Here is the rotor that carries a mower's three swinging blades. It turns at 3,300 rpm under the machine, in wet grass, and strikes roots and small stones. Yearly need: 30,000.

Zero is the lower face of the motor's hub, on the axis, z up. The hub is a hexagon of 22 mm across flats, 8 mm high. An M4 screw with a 12 mm washer clamps the rotor from below. The blades pivot at 64 mm radius, 120° apart, with their upper face at z -3.2. Their M4 shoulder screws go into bought brass inserts: hexagon 6 mm, 7 mm long, with a 9 mm head 1 mm high. Each blade pulls outward with 22 N and must be able to fold right under the rotor. Motor torque reaches 0.28 N m. The guard's roof is at z 9.5.

Stones and a steady pull from the blades call for a tough, stiff plastic: PA6-GF30, moulded, with the gate under the middle so that it fills evenly and runs true.

The plate has 74 mm radius and is 2.5 mm thick. A raised rim 3.5 mm high and six ribs stiffen it well below the guard's roof. A hexagonal socket takes the hub, so the centre screw only clamps and needn't carry torque.

The inserts are pressed in from above, and their heads lie on bosses. A blade screw that is pulled down therefore hangs on the head and not on the press fit. Around each pivot a pad stands 0.6 mm below the plate and ends at z -3.1, just above the blade. The blade slides on this pad and clears the rest of the underside as it folds.

The part in FreeCAD (millimetres):

```python
"""Disc. The blades' inserts go in from above, so that their heads carry the blades.

Here z is counted from the ground, with the cut at 40: the brief's zero, the lower face of the motor's hub, lies at z 43.5.
"""

import math
import FreeCAD as App
import Part
from FreeCAD import Vector

CUT_Z = 40
HUB_AF = 22
DISC_R = 74
DISC_T = 2.5
BLADE = (36, 18, 0.6)
PIVOT_R = 64
DISC_Z = CUT_Z + 1
BLADE_INSERT = (6, 7, 9, 1)  # across flats, length under the head, the head's diameter and height


def slope(degrees):
    return math.tan(math.radians(degrees))


def polar(radius, degrees, centre=(0, 0)):
    return centre[0] + radius * math.cos(math.radians(degrees)), centre[1] + radius * math.sin(math.radians(degrees))


def oblong(length, width, x, z0, z1, way):
    """A block centred at x on the x axis, from z0 to z1, turned about the disc's axis."""
    block = Part.makeBox(length, width, z1 - z0, Vector(x - length / 2, -width / 2, z0))
    return block.rotated(Vector(0, 0, 0), Vector(0, 0, 1), way)


def hexagon(across_flats, z, centre=(0, 0)):
    points = [Vector(*polar(across_flats / math.sqrt(3), 60 * k, centre), z) for k in range(6)]
    return Part.makePolygon(points + points[:1])


def prism(across_flats, z0, z1, grow=0, draft=0, centre=(0, 0)):
    """The hexagon from z0 to z1, moved outward by grow; with draft it narrows on its way."""
    start = hexagon(across_flats + 2 * grow, z0, centre)
    if not draft:
        return Part.Face(start).extrude(Vector(0, 0, z1 - z0))
    end = hexagon(across_flats + 2 * (grow - (z1 - z0) * slope(draft)), z1, centre)
    return Part.makeLoft([start, end], True, True)


def peg(x, y, z0, z1, d, draft):
    """A round boss or hole, d across at z0, that narrows toward z1."""
    height = z1 - z0
    return Part.makeCone(d / 2, d / 2 - height * slope(draft), height, Vector(x, y, z0))


BLADE_WAYS, BLADE_SEAT = (180, 60, 300), CUT_Z + BLADE[2] / 2 + 0.1

top, pad, (flats, length) = DISC_Z + DISC_T, BLADE_SEAT, BLADE_INSERT[:2]

# A section in (r, z), revolved about an upright axis.
profile = [(2.2, pad), (10.5, pad), (11, DISC_Z), (DISC_R, DISC_Z), (DISC_R - 0.1, top + 3.5), (DISC_R - 2.2, top + 3.5), (DISC_R - 2.3, top), (2.2, top)]
section = Part.makePolygon([Vector(r, 0, z) for r, z in profile + profile[:1]])
disc = Part.Face(section).revolve(Vector(0, 0, 0), Vector(0, 0, 1), 360)

rim = Part.makeCylinder(DISC_R - 0.5, DISC_Z - pad, Vector(0, 0, pad))
pads = [oblong(30, 34, PIVOT_R + 1, pad, DISC_Z, way).common(rim) for way in BLADE_WAYS]
bosses = [prism(HUB_AF, top, top + 6.5, 2.6, 1)]
bosses += [peg(*polar(PIVOT_R, way), top, pad + length, 12, 1) for way in BLADE_WAYS]
ribs = [oblong(DISC_R - 15, 1.6, DISC_R / 2 + 6.5, top, top + 3, 60 * k) for k in range(6)]
disc = disc.multiFuse(pads + bosses + ribs).removeSplitter()

holes = [prism(HUB_AF, top, top + 7, 0.05, -0.8)]
holes += [prism(flats, pad, pad + length, -0.04, centre=polar(PIVOT_R, way)) for way in BLADE_WAYS]
holes += [peg(*polar(PIVOT_R + 1, way + 60), DISC_Z, DISC_Z + 0.8, 5, 30) for way in BLADE_WAYS]
for hole in holes:
    disc = disc.cut(hole)

result = disc.removeSplitter()
Part.show(result)
```
